Plant staff read a valve's opening through a small window in the actuator's cover, with no power needed. This part shows it. Datum: the end of an upright post on which it sits, and the post's axis.

- Fixing: one M3 pan head screw, head 5.6 mm across, into the post. The part must be adjustable in angle before it is tightened.
- The post turns 259 degrees for the 80 mm stroke, anticlockwise from above as the valve opens.
- Show closed, open and each quarter between.
- The window has a fixed index line from 9 to 16 mm radius. Its opening is 33 mm across; the edge of the part should not be visible.
- The cover's underside lies 4.9 mm above the datum. Round the post, 60 mm across is free.
- 1,500 a year.

A disc with five lines and two figures is all that is needed. It is laser cut from 1.5 mm aluminium, and the same laser engraves the marks, which can't peel or fade like a label.

At 38 mm across, the disc would reach 2.5 mm beyond the window's opening all round. That would hide its edge from straight above, but not from anyone who looks in more than 36 degrees off the post's axis. So the disc is 50 mm across, which hides the edge up to 68 degrees and stays within the free 60 mm. Its upper face lies 3.4 mm under the cover, and the screw head fits in that gap.

The marks run from 9 to 16 mm radius, the same as the index, so that a mark and the index form one line when they meet. They are 1 mm wide, which from 0.7 m is 4.9 minutes of arc. A line of 0.15 mm would be too fine: that is 0.7 of a minute, and the eye resolves about one. The index is still that fine, so the window's designer is asked to make it 1 mm wide too. The marks stand 64.8 degrees apart, a quarter of the post's turn. From closed to open they follow each other clockwise, because the post turns the other way. The remaining gap of about 101 degrees shows where the ends are, but not which is which: the lines are all alike and their pattern is symmetrical, so with lines alone an open valve could be taken for a closed one. That is why a 0 stands beside the closed mark and a 100 beside the open one, engraved 4 mm high in the gap and within 16 mm radius. Each is upright when its mark is at the index, for a reader who stands on the index's side.

The hole is 3.4 mm, plain and round, so the disc can be turned to the closed mark and then clamped.

CAD program (build123d, mm):

```python
"""Indicator dial."""

import math
from build123d import *

def polar(r, angle, about=(0, 0)):
    return (about[0] + r * math.cos(math.radians(angle)), about[1] + r * math.sin(math.radians(angle)))


CLEAR = {2: 2.4, 3: 3.4, 4: 4.5, 5: 5.5, 6: 6.6, 8: 9, 10: 11, 12: 13.5}  # ISO 273
STROKE = 80
CLOSED = -32
LEAD = 5
COUNTING = (0.7, 14, 66)
DIAL_M = 3
DIAL_D = 50  # hides the edge from those who look in at a slant
DIAL_T = 1.5
DIAL_TICKS = 5
INDEX_TURN = -90
DIAL_TICK = (9, 16, 1, 0.3)  # from r, to r, width, depth
FIGURE_H, FIGURE_W, FIGURE_LINE, FIGURE_PITCH = 4, 2.4, 0.6, 3.2
FIGURE_Y = -10.5  # the figures' middle, when their mark is at the index
DIAL_NUMBERS = [("0", 2.7), ("100", -9.1)]  # closed, open; first figure's place to the right of the mark
CAM_RATE = 360 / LEAD * (COUNTING[1] / COUNTING[2]) ** 2  # degrees a mm
UP = (Align.CENTER, Align.CENTER, Align.MIN)
DOWN = (Align.CENTER, Align.CENTER, Align.MAX)


def tick(turn, top):
    near, far, wide, deep = DIAL_TICK
    with BuildPart() as line:
        with Locations(Location((*polar((near + far) / 2, turn), top), (0, 0, turn))):
            Box(far - near, wide, deep, align=DOWN)
    return line.part


def number(text, x, turn, top):
    """A number of ones and noughts beside the mark at this turn, upright when that mark is at the index."""
    deep = DIAL_TICK[3]
    with BuildPart() as figures:
        with BuildSketch(Plane((0, 0, top - deep), x_dir=(*polar(1, turn - INDEX_TURN), 0), z_dir=(0, 0, 1))):
            for k, figure in enumerate(text):
                with Locations((x + k * FIGURE_PITCH, FIGURE_Y)):
                    if figure == "1":
                        Rectangle(FIGURE_LINE, FIGURE_H)
                    else:
                        SlotOverall(FIGURE_H, FIGURE_W, rotation=90)
                        SlotOverall(FIGURE_H - 2 * FIGURE_LINE, FIGURE_W - 2 * FIGURE_LINE, rotation=90, mode=Mode.SUBTRACT)
        extrude(amount=deep)
    return figures.part


DIAL_MARKS = [INDEX_TURN - CAM_RATE * (CLOSED + k * STROKE / (DIAL_TICKS - 1)) for k in range(DIAL_TICKS)]

with BuildPart() as dial:
    Cylinder(DIAL_D / 2, DIAL_T, align=UP)
    Hole(CLEAR[DIAL_M] / 2)
    add([tick(a, DIAL_T) for a in DIAL_MARKS], mode=Mode.SUBTRACT)
    for (text, x), a in zip(DIAL_NUMBERS, (DIAL_MARKS[0], DIAL_MARKS[-1])):
        add(number(text, x, a, DIAL_T), mode=Mode.SUBTRACT)

result = dial.part
```
